- Outer cover of a mains-powered instrument, 1,500 a year. On a bench it stands on feet; in a panel its front edge presses on the back of the sheet round a 186 x 92 mm cut-out.
- Datum: centre of the front edge; x across, y back, z up.
- Bezel: 192 x 96 mm outline, to be flush with the cover.
- Chassis: 185 x 91.5 mm, slides in from the front. It has M3 threads at x ±88, z 11.5, facing back at y 221.5; together they pull the cover forward with about 100 N. The cover has no earth wire: it is earthed through these two screws and their serrated contact washers, 8 x 0.6 mm.
- Connectors and controls need a free field of 168 x 72 mm at the back.
- A separate floor plate, 186 x 222 x 1 mm, closes the underside; its top is at z -46.
- Four feet with M3 screws at x ±72, y 35 and 185.
- Up to 30 W inside, no fan, 40 °C room, IP20. The boards stand above z -38.
- At most 1 kg without the floor.

The cover has to be a wide, light tube with a strong back edge. I punch it from 1 mm steel, fold it and powder coat it after welding. It weighs about 0.8 kg; at 1.5 mm it would be 1.2 kg, over the limit.

Top and sides are one folded piece. Two 32.5 mm lips turn in below and give the floor plate something to be spot welded to. The outside is 192 x 96 mm, so the front edge lands behind the panel, outside its cut-out.

The rear frame folds down from the top and is welded to sides and floor. Its 170 x 75 mm opening clears the connectors. The 4 mm screw holes sit in the side strips, only 1 mm from the opening, so the washers must spread the pull. Their teeth must also cut through the powder coat, or the cover has no earth; plain washers won't do.

Each side has 52 slots, 10 x 2 mm. Two rows lie low, just above the boards' floor, and two near the top, so warm air rises through the box. At 2 mm they keep fingers out.

The part in CadQuery (millimetres):

```python
"""Case."""

import cadquery as cq

STEEL = 1
BEND_R = 1.2
M3_CLEAR = 3.4
M3_LOOSE = 4  # play for screws that meet across bends
BEZEL_W = 192
BEZEL_H = 96
CASE_W, CASE_H, CASE_L = BEZEL_W, BEZEL_H, 223
LIP = 32
SEAM = 0.2  # the rear frame is welded to sides and floor and dressed; the beads aren't drawn
VENT_L, VENT_W, VENT_PITCH, VENT_COUNT, VENT_Y, VENT_ROWS = 10, 2, 15, 13, 114.5, (40, 32, -24.5, -32.5)
OPENING_W, OPENING_H = 170, 75
CASE_SCREWS = [(-88, 11.5), (88, 11.5)]  # they also earth the case, which slides off and has no wire
FEET = [(x, y) for x in (-72, 72) for y in (35, 185)]  # from the case's front edge

x, z, bend = (CASE_W - STEEL) / 2, (CASE_H - STEEL) / 2, BEND_R + STEEL

# top, sides and the lips of the floor
case = (
    cq.Workplane("XY")
    .box(CASE_W, CASE_L - STEEL - SEAM, CASE_H, centered=(True, False, True))
    .edges("|Y")
    .fillet(bend)
    .faces("<Y or >Y")
    .shell(-STEEL)
)
floor_gap = cq.Workplane("XY", origin=(0, 0, -CASE_H / 2)).box(
    2 * (x - LIP), CASE_L, STEEL, centered=(True, False, False)
)
rear_corner = cq.Workplane("XY", origin=(0, CASE_L, CASE_H / 2)).box(CASE_W, 2 * bend, 2 * bend)
case = case.cut(floor_gap).cut(rear_corner)

# bend from the top into the rear frame
fold = (
    cq.Workplane("YZ", origin=(bend - CASE_W / 2, 0, 0))
    .moveTo(CASE_L - 5, CASE_H / 2)
    .lineTo(CASE_L - bend, CASE_H / 2)
    .tangentArcPoint((CASE_L, CASE_H / 2 - bend), relative=False)
    .lineTo(CASE_L, z - 5)
    .lineTo(CASE_L - STEEL, z - 5)
    .lineTo(CASE_L - STEEL, CASE_H / 2 - bend)
    .tangentArcPoint((CASE_L - bend, CASE_H / 2 - STEEL), relative=False)
    .lineTo(CASE_L - 5, CASE_H / 2 - STEEL)
    .close()
    .extrude(CASE_W - 2 * bend)
)

rear = cq.Workplane("XZ", origin=(0, CASE_L, 0))
frame = (
    rear.center(0, -bend / 2)
    .rect(CASE_W, CASE_H - bend)
    .extrude(STEEL)
    .edges("|Y and <Z")
    .fillet(bend)
)
opening = rear.rect(OPENING_W, OPENING_H).extrude(STEEL)
screw_holes = rear.pushPoints(CASE_SCREWS).circle(M3_LOOSE / 2).extrude(STEEL)
frame = frame.cut(opening).cut(screw_holes)
case = case.union(fold).union(frame)

# vents, alike on the right side
vents = (
    cq.Workplane("YZ")
    .pushPoints(
        [
            (VENT_Y + (i - (VENT_COUNT - 1) / 2) * VENT_PITCH, row)
            for row in VENT_ROWS
            for i in range(VENT_COUNT)
        ]
    )
    .rect(VENT_L, VENT_W)
    .extrude(CASE_W, both=True)
)
foot_holes = (
    cq.Workplane("XY", origin=(0, 0, -CASE_H / 2))
    .pushPoints(FEET)
    .circle(M3_CLEAR / 2)
    .extrude(STEEL)
)

result = case.cut(vents).cut(foot_holes)
```
